One a year is needed of this upper hull shell for a 2 kg soil rover that works in grit. From the floor at mid-wheelbase (x aft, z up, mm) it closes a lipped tub at z 40, x −175 to 86, 82 wide, 56 at the nose, with 2.9 screws rising at (70, ±32.5), (−47, ±30) and (−150, ±20); kingpins at (−132.5, ±70) rise 4 in 7 mm bushes seated at z 68, and steering horns stop against it 25 inboard. An oval handle, 43 by 30, stands at x −111 on two M5 screws 18 apart, bringing 295 N from 148 above; a 46 wide board lifts out between x −39 and 34.5 under an 80 by 54 snap cover; an aerial stands at (2, 34), springs hook on at (72, ±27, 79), and an 18 neck leaves the stern at z 44.5, where the tub's wall rises to the neck's middle. Inside, steering fork and servo arm swing up to z 55 over y −4.3 to 24.5 and back to x −89, the fork's front sloping from x −115.5 at z 40 to −104.6 at its top, z 54, and the neck's 5 mm pivot pin, which must not creep forward, ends at x 43. Two 1.8 motor leads are gripped between tub and shell in the stern, at y −24.5 and −28, z 52.

The knock on the handle decides the nose: 295 N × 148 mm is 44 N m on a shell whose skin is 2 mm and whose flanks are 2.5. From x −132.5 to −76 the deck is therefore solid from flank to flank down to z 46, apart from pockets for the steering and the handle's screws. An oval spigot fills the handle's foot.

For a single piece with arms, posts and hatch, I print PA12 and ream the two bush seats. Printed shells shrink unequally, so only two of the six screw posts carry a 1.5 mm spigot: the one at (−150, 20), near the kingpins, and the one at (70, 32.5), which is meant for a lengthwise slot. The other four end flat. A rebate in the stern gives the tub's lip 0.7 mm of float.

Each upper arm ends in a cup for spring and bush, whose rim stops the wheel's upward travel. A rib with a round end meets the steering horns.

The part in CadQuery (millimetres):

```python
"""Deck."""

from math import radians, sin
import cadquery as cq

PX = (1, 0, 0)
PY = (0, 1, 0)
PZ = (0, 0, 1)
NZ = (0, 0, -1)
SIDES = (-1, 1)  # left, right
PLAY = 0.2  # running play beside a printed face
LEAD = 0.4  # lead-in chamfer
PILOT = {2.2: 1.8, 2.9: 2.3, 3.5: 2.8}  # pilot holes of the tapping screws
CLEAR = {2.2: 2.5, 2.5: 2.8, 2.9: 3.2, 3: 3.4, 4: 4.5, 5: 5.5}  # clearance holes
INSERT = {3: 4, 4: 5, 5: 6}  # holes of the stock heat-set inserts, a slim series made for a hole 1 over the thread
INSERT_L = 8
WHEELBASE = 265
FRONT = -WHEELBASE / 2
SEAM = 40
DECK = 58
WALL, SKIN = 2.5, 2  # flanks; floor and deck
HULL_W, NOSE_W, STERN, BOW = 41, 28, 86, -175  # half widths, ends
HULL_PLAN = [(STERN, 34), (79, HULL_W), (-54, HULL_W), (-90, NOSE_W), (-166, NOSE_W), (BOW, 18)]
HULL_SCREWS = [(x, s * y) for x, y in ((70, 32.5), (-47, 30), (-150, 20)) for s in SIDES]
SPIGOT = 1.5
HULL_POST_D = 6.5
HULL_PILOT_TOP = 50.5
HULL_FLOAT = 0.7
HULL_DATUM, HULL_GUIDE = HULL_SCREWS[-1], HULL_SCREWS[1]  # two posts have a spigot: in a round socket beside the kingpins, and in a slot at the stern
SEAM_LIP = 2
SCOOP_X, SCOOP_L, SCOOP_H, SCOOP_DEPTH = -28, 34, 14.5, 2.5  # hollow in each flank of the deck
COVER_X = (-43, 37)
COVER_W = 27
COVER_WALL = 1.6
HATCH_W = 24
RAIL_X, RAIL_Y, RAIL_H = (50, 60), (23.5, 27.5), 1.5  # a rail ahead of each body post, with a sunk panel between the two
DECK_POCKETS, POCKET_DEPTH = [((-68, -53), (16, 26)), ((41, 49), (28, 32))], 0.8  # on each side
POST_X, POST_Y, POST_TOP, HOOK_Z, HOOK_R = 72, 27, 84, 79, 1.8  # body posts, on which the stay hooks
TOWER_X, TOWER_W, TOWER_TOP = (-158, -136), 13, 80
AERIAL_AT = (2, 34)
KINGPIN_Y = 70
FRONT_DROOP = 2
FRONT_BUMP = 4
KNUCKLE_D = 14
KNUCKLE_Z = (30.7, 53.5)
KNUCKLE_ARM_Z = (42.5, 46.5)
GUIDE_BUSH = dict(d=7, long=4, flange=11, t=1)  # flanged plain bush 5 x 7 x 5
CUP_Z = 68
CUP_TOP = 72
STEER_ARM = 17
TIE_X = FRONT + STEER_ARM
CRANK_R, CRANK_SWING, PEG_D, PEG_REACH = 17, 30, 4.8, 5.5
TIE_TRAVEL = CRANK_R * sin(radians(CRANK_SWING))
TIE_STOP = TIE_TRAVEL + 1  # the servo stops short of the lock stops
HORN_L = 25
LOCK_RIB_R = 3
SERVO = dict(long=40.4, wide=20, ears=54.5, ear=2.5, holes=(49.5, 10), hole=4.4, up=10, down=26.7, axis=10.1, collar=11.6, spline=5.9, teeth=25, top=15.4)  # standard servo
SERVO_AT = (-73, SERVO["long"] / 2 - SERVO["axis"], 34.5)
SAVER_Z = (12.1, 21.1)
PEG_X = SERVO_AT[0] - SAVER_Z[1] - PEG_REACH
FORK_L, FORK_CHEEK, FORK_ROOM = 6, 2.4, 1  # at the lock stops the tie bar's fork is still so far from tub and deck
FORK_W = (PEG_D + PLAY) / 2 + FORK_CHEEK  # half width
FORK_WAY = (SERVO_AT[1] - FORK_W - TIE_STOP - FORK_ROOM, NOSE_W - WALL)
PIVOT_Z = 44.5
PIVOT_D = 5
PIVOT_L = 45
PIVOT_END = 88
NECK_D = 18
NECK_GAP = 0.4
KEEPER_L, KEEPER_W, KEEPER_GAP = 6, 4, 0.5  # a lug under the deck stands before the pin's end
GRIP_Y, GRIP_Z, LEAD_D = (-24.5, -28), 52, 1.8  # two notches in the stern grip the motor's leads
HANDLE_X, HANDLE_SCREWS, HANDLE_WALL, HANDLE_SPIGOT = -111, (-9, 9), 2.5, 66
HANDLE_THREAD = 5
HANDLE_ROWS = [(DECK, -132.5, -89.5, 15), (80, -132, -90.5, 15), (102, -131.5, -92.5, 14.5), (124, -131, -94, 14), (142, -130, -95, 13)]  # z, front, back, half width
BACKING, BACKING_R, BACKING_Z = (29, 11, 1.5), 5, 61
BOLSTER_END, BOLSTER_Z = -76, 46  # under the handle the deck is solid from flank to flank, back to there and down to there


def block(x, y, z):
    """A box between three pairs of coordinates."""
    middle = (sum(x) / 2, sum(y) / 2, sum(z) / 2)
    return cq.Workplane("XY", origin=middle).box(abs(x[1] - x[0]), abs(y[1] - y[0]), abs(z[1] - z[0]))


def rod(at, way, d, length):
    return cq.Workplane(cq.Plane(origin=at, normal=way)).circle(d / 2).extrude(length)


def bore(at, way, d, depth, lead=LEAD):
    """A hole with a lead-in at its mouth."""
    hole = turned([(0, 0), (d / 2 + lead, 0), (d / 2, lead), (d / 2, depth), (0, depth)])
    return cq.Workplane(obj=hole.val().moved(cq.Location(cq.Plane(origin=at, normal=way))))


def about(middle, half):
    return middle - half, middle + half


def outline(workplane, points):
    """A polygon; a third number rounds that corner."""
    wire = cq.Wire.makePolygon([cq.Vector(*p[:2]) for p in points], close=True)
    for x, y, radius in (p for p in points if len(p) > 2):
        corner = min(wire.Vertices(), key=lambda v: (v.Center() - cq.Vector(x, y, 0)).Length)
        wire = wire.fillet2D(radius, [corner])
    return workplane.newObject([wire.moved(cq.Location(workplane.plane))]).toPending()


def rounded(x, y, z, radius):
    """A block with round upright edges."""
    return block(x, y, z).edges("|Z").fillet(radius)


def across(points, y):
    """Extrudes a side view, drawn as (x, z), between two values of y."""
    return outline(cq.Workplane("XZ", origin=(0, y[0], 0)), points).extrude(y[0] - y[1])


def turned(points):
    """Revolves a half section, drawn as (r, z), about z."""
    return outline(cq.Workplane("XZ"), points).revolve(360, (0, 0, 0), (0, 1, 0))


def hull(z, inset=0):
    points = [(x, y, 5) for x, y in HULL_PLAN] + [(x, -y, 5) for x, y in HULL_PLAN[::-1]]
    plan = outline(cq.Workplane("XY", origin=(0, 0, z[0])), points)
    if inset:
        plan = plan.offset2D(-inset)
    return plan.extrude(z[1] - z[0])


def stern_tab(grow):
    """The tub's stern rises to the middle of the rear drive's neck, and of the motor's leads."""
    x = (STERN - WALL - grow, STERN + grow)
    tab = block(x, (GRIP_Y[1] - 3.5 - grow, NECK_D / 2 + 3 + grow), (SEAM - 1, PIVOT_Z))
    return tab.union(block(x, (GRIP_Y[1] - 3.5 - grow, GRIP_Y[0] + 4 + grow), (PIVOT_Z, GRIP_Z)))


def bulkhead(z):
    """It ties the left arm to the right one."""
    return block(about(FRONT, 2.5), about(0, NOSE_W - WALL + 0.5), z)


def both_sides(part):
    """A feature of the right side, and its mirror image on the left."""
    return part.mirror("XZ", union=True)


def scoop(side):
    """The spindle that hollows a flank of the deck."""
    radius = (SCOOP_H**2 + SCOOP_DEPTH**2) / (2 * SCOOP_DEPTH)
    length = SCOOP_L * radius / SCOOP_H
    return (
        cq.Workplane("XZ", origin=(SCOOP_X, side * (HULL_W + radius - SCOOP_DEPTH), DECK - 3))
        .moveTo(length, 0)
        .ellipseArc(length, radius, 0, 180)
        .close()
        .revolve(360, (0, 0, 0), (1, 0, 0))
    )


def upper_arm():
    root, elbow, low = NOSE_W - WALL, KINGPIN_Y - 12, KNUCKLE_Z[1] + FRONT_BUMP
    rib_end, rib_z = KINGPIN_Y - HORN_L, (KNUCKLE_ARM_Z[0] - FRONT_DROOP, DECK - SKIN)
    # it ends in the spring's cup, whose rim is the bump stop
    arm = (
        cq.Workplane("XZ", origin=(FRONT - 3, root, DECK - 5.5))
        .rect(22, 11)
        .transformed(offset=cq.Vector(3, low + 4 - (DECK - 5.5), root - elbow))
        .rect(11, 8)
        .loft()
    )
    return (
        arm.union(block(about(FRONT, 5.5), (elbow, KINGPIN_Y), (low, low + 8)))
        .union(block(about(FRONT, LOCK_RIB_R), (root, rib_end), rib_z))  # the knuckle's lock stop
        .union(rod((FRONT, rib_end, rib_z[0]), PZ, 2 * LOCK_RIB_R, rib_z[1] - rib_z[0]))
        .union(rod((FRONT, KINGPIN_Y, low), PZ, KNUCKLE_D + 0.5, CUP_TOP - low))
        .cut(bore((FRONT, KINGPIN_Y, low), PZ, GUIDE_BUSH["flange"] + 2 * PLAY, CUP_Z - low))
        .cut(bore((FRONT, KINGPIN_Y, CUP_Z), PZ, GUIDE_BUSH["d"], CUP_TOP - CUP_Z))
    )


def body_post():
    post = turned([(0, DECK), (3.1, DECK), (3.1, DECK + 7), (2.5, HOOK_Z - 5), (HOOK_R, HOOK_Z - 2.5), (HOOK_R, HOOK_Z + 1.5), (2.6, HOOK_Z + 2.5), (2.2, POST_TOP, 1.5), (0, POST_TOP)])
    post = post.union(rounded((-12, 5), about(2, 5.5), (DECK, DECK + 7), 2))
    post = post.union(rod((-8, 2, DECK), PZ, 7, 10))
    for z in (DECK + 11, DECK + 15):
        post = post.union(rod((0, 0, z), PZ, 7.5, 1.2))  # collars
    return post.translate((POST_X, POST_Y, 0))


def front_tower():
    inner = DECK - SKIN
    tower = across([(BOW + 1, inner), (BOW + 1, 62, 2), (TOWER_X[0] - 7, 68, 2), (TOWER_X[0], 70), (TOWER_X[0], TOWER_TOP, 1), (TOWER_X[1], TOWER_TOP, 1), (TOWER_X[1], inner)], about(0, TOWER_W))
    for x in (TOWER_X[0] + 2.5, TOWER_X[1] - 2.5):
        tower = tower.union(rod((x, -TOWER_W - 2, TOWER_TOP), PY, 5.5, 2 * TOWER_W + 4))
    return tower


def bolster():
    """It takes a knock on the handle from the spigot to the flanks and the bulkhead. Fork and saver arm swing in its pocket."""
    inner = DECK - SKIN
    pocket = [(TIE_X + 1, BOLSTER_Z), (PEG_X - FORK_L, inner), (SERVO_AT[0] - SAVER_Z[1] + 5 + FORK_ROOM, inner, 1.5), (SERVO_AT[0] - SAVER_Z[1] + 5 + FORK_ROOM, BOLSTER_Z)]
    return (
        hull((BOLSTER_Z, inner), WALL / 2)
        .intersect(block((FRONT, BOLSTER_END), about(0, HULL_W), (BOLSTER_Z, inner)))
        .cut(across(pocket, FORK_WAY))
    )


def pivot_keeper():
    face, low = PIVOT_END - PIVOT_L - KEEPER_GAP, PIVOT_Z - PIVOT_D / 2
    return across([(face, DECK - SKIN), (face, low + LEAD), (face - LEAD, low), (face - KEEPER_L / 2, low), (face - KEEPER_L, DECK - SKIN)], about(0, KEEPER_W))


inner, gap, (_, front, back, half) = DECK - SKIN, HANDLE_WALL + 0.5, HANDLE_ROWS[0]

deck = hull((SEAM, DECK)).faces(">Z").edges().fillet(2.4).faces("<Z").edges().chamfer(0.5)
deck = deck.cut(hull((SEAM, inner), WALL))
deck = deck.cut(hull((SEAM, SEAM + SEAM_LIP + 0.3), WALL).translate((HULL_FLOAT, 0, 0)))  # the tub's lip floats in a rebate in the stern
for s in SIDES:
    deck = deck.union(block((-54, SCOOP_X + SCOOP_L), about(s * (HULL_W - 3), 2), (SEAM + SEAM_LIP + 0.3, inner)))  # the wall behind the scoop
for s in SIDES:
    deck = deck.cut(scoop(s))

# for the handle
spigot = (
    cq.Workplane("XY", origin=((front + back) / 2, 0, DECK))
    .ellipse((back - front) / 2 - gap, half - gap)
    .extrude(HANDLE_SPIGOT - DECK)
    .faces(">Z")
    .edges()
    .chamfer(0.8)
)
deck = deck.union(spigot)

# the hatch's coaming and the aerial's boss
deck = deck.union(block((COVER_X[0] + 1.8, COVER_X[1] - 1.8), about(0, COVER_W - COVER_WALL - PLAY), (DECK, DECK + 1)))
deck = deck.union(rod((*AERIAL_AT, DECK - 11), PZ, 8.5, 10))

deck = deck.union(bulkhead((SEAM + SEAM_LIP + 0.3, inner)))
deck = deck.union(bolster())
deck = deck.union(pivot_keeper())
for s in SIDES:
    rail = [(RAIL_X[0], DECK), (RAIL_X[0], DECK + RAIL_H, 1), (RAIL_X[1] + 2, DECK + RAIL_H), (RAIL_X[1] + 2, DECK)]
    deck = deck.union(across(rail, sorted(s * y for y in RAIL_Y)))
deck = deck.union(front_tower())

# pockets, screw holes, and the hatch, through which the board is unplugged and lifted out
deck = deck.cut(block((COVER_X[0] + 3, COVER_X[1] - 1.8), about(0, HATCH_W), (inner, DECK + 1)))
deck = deck.cut(block((TOWER_X[0] + 2, TOWER_X[1] - 2), about(0, TOWER_W - 2), (inner, TOWER_TOP - 3)))
deck = deck.cut(rounded(about(HANDLE_X, BACKING[0] / 2 + 0.3), about(0, BACKING[1] / 2 + 0.3), (BOLSTER_Z, BACKING_Z), BACKING_R))
for x in HANDLE_SCREWS:
    deck = deck.cut(rod((HANDLE_X + x, 0, inner), PZ, CLEAR[HANDLE_THREAD], HANDLE_SPIGOT - inner))
for s in SIDES:
    for x, (near, far) in DECK_POCKETS:
        deck = deck.cut(block(x, (s * near, s * far), (DECK - POCKET_DEPTH, DECK)))
deck = deck.cut(block(RAIL_X, about(0, RAIL_Y[0] - 1), (DECK - POCKET_DEPTH / 2, DECK)))

deck = deck.cut(bore((*AERIAL_AT, DECK), NZ, INSERT[3], INSERT_L + 1.5, 0.3))
for at in HULL_SCREWS:
    end = SEAM - SPIGOT if at in (HULL_DATUM, HULL_GUIDE) else SEAM
    deck = deck.union(rod((*at, end), PZ, HULL_POST_D, inner - end))
    deck = deck.cut(bore((*at, end), PZ, PILOT[2.9], HULL_PILOT_TOP - end))
deck = deck.union(both_sides(upper_arm()))
deck = deck.union(both_sides(body_post()))

deck = deck.cut(stern_tab(PLAY))
deck = deck.cut(rod((STERN - 5, 0, PIVOT_Z), PX, NECK_D + 2 * NECK_GAP, 6))
for y in GRIP_Y:
    deck = deck.cut(rod((STERN - WALL / 2 - 3, y + 3, GRIP_Z), (1, -1, 0), LEAD_D, 8.5))

result = deck
```
